Each sprung drive wheel of an indoor robot needs a piece over it that holds the tops of its two guide posts and takes the spring load. Measure from the chassis plate's top and the point midway between the posts, x outboard. The posts stand at y ±48, with shoulders 83 mm up and M8 studs above. Two 18 mm springs press upward at y ±22, and a rubber buffer at the centre meets the piece at full travel; together they push with up to 300 N, 94 N from each spring. The tyre, 140 mm across and 44 wide, is centred at x 45 and rises to 76 mm. The plate offers M5 threads at x 3 and 69, y ±94. An electronics unit sits on top, on M3 standoffs at x 18 and 82, y ±66. We need 600 a year.

The piece has to clear a rising tyre and still tie two posts to the plate, so I make it a hat section: one strip of 2 mm S235, laser-cut, bent four times and powder-coated. The crown's underside is 83 mm up, level with the post shoulders, which leaves 7 mm over the tyre. The legs are 160 mm apart inside, 10 mm clear of the tread at each end.

It is 106 mm wide, enough to cover the tyre and take both the posts and the electronics. At 300 N the bending moment midway between the posts is 150 × 48 − 94 × 22 = 5,130 N mm. Over the full width that is 73 MPa, and 145 MPa if only half the width works, against a yield of 235 MPa.

The 20 mm feet give the M5 heads room beside the bends. Post holes are 8.4 mm, and four 4.2 mm holes take pressed-in standoffs, so the unit on top needs no loose nuts.

CAD program (CadQuery, mm):

```python
"""Wheel arch. The origin is on the chassis plate's top, in the middle of the arch's width: 36 outboard of the point midway between the posts.

SLIDE_X, ARCH_X and POWER_X are distances from the robot's middle to the posts, the arch and the electronics.
"""

import cadquery as cq

SHEET = 2
CLEAR = {3: 3.4, 4: 4.5, 5: 5.5, 6: 6.6, 8: 8.4}
SLIDE_X = 130
SLIDE_PITCH = 96
ARCH_X, ARCH_W, ARCH_SPAN, ARCH_H, ARCH_FOOT, ARCH_SCREWS = 166, 106, 160, 83, 20, (66, 188)
POWER_SCREWS = (64, 132)
POWER_X = 180


def grid(dx, dy, x=0, y=0):
    return [(x + i * dx / 2, y + j * dy / 2) for i in (1, -1) for j in (-1, 1)]


def hat(span, height, foot, t):
    """Outline of a hat section of that clear span and height, with sharp bends."""
    x = span / 2
    half = [(x, height), (x, 0), (x + t + foot, 0), (x + t + foot, t), (x + t, t), (x + t, height + t)]
    return half + [(-y, z) for y, z in reversed(half)]


def at_bend(edge):
    """True for edges at the bends, False for those at the ends of the feet."""
    return abs(edge.Center().y) < ARCH_SPAN / 2 + SHEET + ARCH_FOOT / 2


part = (
    cq.Workplane("YZ")
    .polyline(hat(ARCH_SPAN, ARCH_H, ARCH_FOOT, SHEET))
    .close()
    .extrude(ARCH_W / 2, both=True)
)
# insides of the bends, then their outsides
part = part.edges("|X").filter(at_bend).edges("not (<Z or >Z)").fillet(SHEET)
part = part.edges("|X").filter(at_bend).edges("<Z or >Z").fillet(2 * SHEET)

result = (
    part.faces(">Z")
    .workplane(origin=(0, 0, 0))
    .pushPoints(grid(*ARCH_SCREWS))
    .hole(CLEAR[5])
    .faces(">Z")
    .workplane(origin=(0, 0, 0))
    .pushPoints([(SLIDE_X - ARCH_X, -SLIDE_PITCH / 2), (SLIDE_X - ARCH_X, SLIDE_PITCH / 2)])
    .hole(CLEAR[8])
    .faces(">Z")
    .workplane(origin=(0, 0, 0))
    .pushPoints(grid(*POWER_SCREWS, x=POWER_X - ARCH_X))
    .hole(4.2)  # clinch standoffs
)
```
